This is the air actuator's housing on an angle seat valve. It must turn by hand, with at most 6 Nm, to aim its air ports, and then stay put. Heights are from the underside of the retainer that holds it down.

- Retainer: 28.5 mm across, 8 mm high, sealed by an O-ring in its rim.
- Shelf at -5.3, round a 21.8 mm spigot, carrying a 23 × 2 mm O-ring for friction. Leave 0.3 mm of end play.
- Piston: 50 mm, sinking to 10 at assembly.
- Its lip seal, for a 58.9 mm bore, rests on a step at 38.
- Cover: lands at 79, with an M61 × 1.5 thread 26 mm long and a 61 × 1.5 mm O-ring under its edge. It is screwed on and off only in a fixture that holds it down, with the actuator out of the valve's body: at its last turn the springs still push it with about 230 N.

Two G1/8 ports, one below the seal and one above, stay within 50 mm of the axis. Air reaches 10 bar; springs pull the housing up with 510 N. Ambient to 60 °C, wiped down. 6,000 a year.

Threads, steps and two ports in one housing, 6,000 times a year, call for injection moulding. I use PA6-GF30, as the glass stiffens it against the air pressure. Steel fittings would wear G1/8 threads in plastic, so stainless inserts are moulded in, with their faces 44 mm from the axis. Their groove only stops them from pulling out: if they were otherwise round and smooth, a fitting tightened to 1.5 Nm could turn them once damp or warmth has eased the plastic's grip. So I ask the inserts' designer for a straight knurl of 0.8 mm pitch on the innermost 4 mm, 13 mm across, and the housing is drawn moulded into its 51 grooves, 0.35 mm deep. At 1.5 Nm they press on the plastic with 1500 / (6.3 × 51 × 4 × 0.35) = 3.3 MPa.

The floor is 5 mm thick in a 5.3 mm gap, which gives the play. A recess 1.3 mm deep leaves the friction O-ring 1.6 mm, a squeeze of 20%.

The lower wall thins from 3.8 to 3.5 mm, because the bore has 0.6° of draft. At 10 bar it carries 1.0 × 26 / 3.5 = 7.4 MPa. The floor bends and is loaded more, an estimated 20 MPa at 10 bar, still to be tested. A 3.5 mm fillet eases its inner corner.

The upper air hole sits 2.8 mm below the middle of its port, so that it passes under the cover's thread. The lower port's boss is cored behind its insert to keep the wall even.

CAD program (build123d, mm):

```python
"""Cylinder. Heights are from the underside of its foot, 5 mm below the underside of the retainer."""

from math import radians, tan
from build123d import *

FLOOR_T = 5
FLOOR_HOLE_D = 22
DRAFT = tan(radians(0.6))
FOOT_AF, FOOT_PAD, FOOT_D, FOOT_H = 36, 19, 35.5, 8
FOOT_FILLET, FLOOR_FILLET = 1.2, 3.5  # keep the floor near 20 MPa at 10 bar
LOWER_D, UPPER_D, CYLINDER_STEP, CYLINDER_H = 59, 68, 39, 84
PORTS, PORT_FACE, BOSS_D = (37, 57), 44, 18
PLATES, PLATE_SIZE, PLATE_RIM, PLATE_H = (24, 72.5), 7, 0.9, 0.4
PORT_THREAD = 9.73
PORT_MOUTH_D = 10.3
INSERT_NOSE_D = 11.4
INSERT_D, INSERT_L = 13, 12
BRAKE_SEAT_D, BRAKE_SEAT = 27.6, 1.3  # for the O-ring that holds the head where it is turned
WELL_D, WELL_TOP, LOWER_BORE, SEAL_STEP, UPPER_BORE = 28.7, 13, 51.4, 43, 58.9
COVER_THREAD, COVER_PITCH, COVER_THREAD_L = 61, 1.5, 26  # tightened to 20 Nm
AIR_WAY_D, AIR_WAY_DROP = 3, (0, 2.8)  # the upper one passes under the cover's thread
RING_ROOM, RING_DEPTH, RING_LEAD, THREAD_MOUTH = 2.4, 2.5, 0.6, 3.2  # counterbore for a 1.5 mm O-ring, its lead-in, and the plain mouth of the thread under it
ON_BASE = (Align.CENTER, Align.CENTER, Align.MIN)


def outline(points):
    """Half section of a round piece from corners (diameter, height) or (diameter, height, corner radius)."""
    with BuildSketch(Plane.XZ) as half:
        Polygon(*[(d / 2, z) for d, z, *_ in points], align=None)
        for d, z, radius in (p for p in points if len(p) == 3):
            fillet(half.vertices().sort_by_distance((d / 2, z, 0))[0], radius)
    return half.sketch


def turned(points):
    with BuildPart() as piece:
        revolve(outline(points), Axis.Z)
    return piece.part


INSERT_GROOVE = (INSERT_NOSE_D, 4, 2)  # keeps it from pulling out of the boss
KNURL_GROOVES, KNURL_CUT = 51, 0.5  # straight knurl of 0.8 mm pitch from the inner end to the groove, keeps it from turning: 90 degree cuts, 0.35 deep
INSERT_OUTSIDE = [(INSERT_NOSE_D, INSERT_L), (INSERT_NOSE_D, INSERT_L - 1.5), (INSERT_D, INSERT_L - 1.5), (INSERT_D, 0)]
PORT_PLANES = [Plane(origin=(PORT_FACE - INSERT_L, 0, z), x_dir=(0, 0, -1), z_dir=(1, 0, 0)) for z in PORTS]


def make_port_insert():
    root, z, width = INSERT_GROOVE
    with BuildPart() as piece:
        add(turned([(PORT_THREAD, INSERT_L - (PORT_MOUTH_D - PORT_THREAD) / 2), (PORT_MOUTH_D, INSERT_L), *INSERT_OUTSIDE[:-1], (INSERT_D, z + width), (root, z + width), (root, z), (INSERT_D, z), (INSERT_D, 0), (PORT_THREAD, 0)]))
        with BuildSketch(), PolarLocations(INSERT_D / 2, KNURL_GROOVES):
            Rectangle(KNURL_CUT, KNURL_CUT, rotation=45)
        extrude(amount=z, mode=Mode.SUBTRACT)
    return piece.part


def drafted(d, length):
    return d + 2 * DRAFT * length


def ring_seat(d, mouth, way=-1):
    """Section of the counterbore for an O-ring round the diameter d, from its floor out over the lead-in."""
    return [(d + RING_ROOM, mouth + way * RING_DEPTH), (d + RING_ROOM, mouth + way * RING_LEAD), (d + RING_ROOM + 0.7, mouth)]


def sealed_mouth(d, top):
    """Section of a threaded hole's mouth, from the thread up through its O-ring seat."""
    return [(d, top - THREAD_MOUTH), (d + 0.3, top - THREAD_MOUTH), (d + 0.3, top - RING_DEPTH), *ring_seat(d, top)]


CYLINDER_THREAD_AT = CYLINDER_H - COVER_THREAD_L - COVER_PITCH
CYLINDER_ROOM = [(0, FLOOR_T), (WELL_D, FLOOR_T), (drafted(WELL_D, WELL_TOP - FLOOR_T), WELL_TOP, 1.5),
                 (LOWER_BORE, WELL_TOP + 1, FLOOR_FILLET), (drafted(LOWER_BORE, SEAL_STEP - WELL_TOP), SEAL_STEP), (UPPER_BORE, SEAL_STEP, 0.6),
                 (drafted(UPPER_BORE, CYLINDER_THREAD_AT - SEAL_STEP), CYLINDER_THREAD_AT), (COVER_THREAD, CYLINDER_THREAD_AT), *sealed_mouth(COVER_THREAD, CYLINDER_H), (0, CYLINDER_H)]

shell = [(0, FOOT_H), (FOOT_D - 2, FOOT_H), (LOWER_D, FOOT_H + 2, 2), (LOWER_D, CYLINDER_STEP - 0.2, 0.8), (UPPER_D, CYLINDER_STEP + 0.2, 2), (UPPER_D, CYLINDER_H), (0, CYLINDER_H)]
with BuildPart() as cylinder:
    revolve(outline(shell), Axis.Z)
    with BuildSketch():
        Circle(FOOT_D / 2)
        RectangleRounded(FOOT_AF, FOOT_PAD, 0.5)
        RectangleRounded(FOOT_PAD, FOOT_AF, 0.5)
    extrude(amount=FOOT_H + 2, taper=-1)
    fillet(cylinder.edges(Select.NEW), FOOT_FILLET)
    with BuildSketch(Plane.YZ.offset(PORT_FACE)), Locations(*[(0, z) for z in PORTS]):
        Circle(BOSS_D / 2)
    extrude(amount=LOWER_BORE / 2 - 2 - PORT_FACE, taper=-1)
    for z, d in zip(PLATES, (LOWER_D, UPPER_D)):  # frames of the port markings
        with BuildSketch(Plane.YZ.offset(d / 2 + PLATE_H)), Locations((0, z)):
            Rectangle(PLATE_SIZE, PLATE_SIZE)
            Rectangle(PLATE_SIZE - 2 * PLATE_RIM, PLATE_SIZE - 2 * PLATE_RIM, mode=Mode.SUBTRACT)
        extrude(amount=-1)
    revolve(outline(CYLINDER_ROOM), Axis.Z, mode=Mode.SUBTRACT)
    Cylinder(BRAKE_SEAT_D / 2, BRAKE_SEAT, align=ON_BASE, mode=Mode.SUBTRACT)
    Cylinder(FLOOR_HOLE_D / 2, FLOOR_T, align=ON_BASE, mode=Mode.SUBTRACT)
    for plane, drop in zip(PORT_PLANES, AIR_WAY_DROP):
        add(plane.location * make_port_insert(), mode=Mode.SUBTRACT)
        with Locations(plane):
            Cylinder(PORT_MOUTH_D / 2 + 0.2, INSERT_L, align=ON_BASE, mode=Mode.SUBTRACT)
        with Locations(plane * Pos(drop, 0)):
            Cylinder(AIR_WAY_D / 2, 2 * INSERT_L, mode=Mode.SUBTRACT)
    add(PORT_PLANES[0].location * turned([(0, 0), (8.6, 0), (8.3, -3.5), (0, -3.5)]), mode=Mode.SUBTRACT)  # cores the lower boss

result = cylinder.part
```
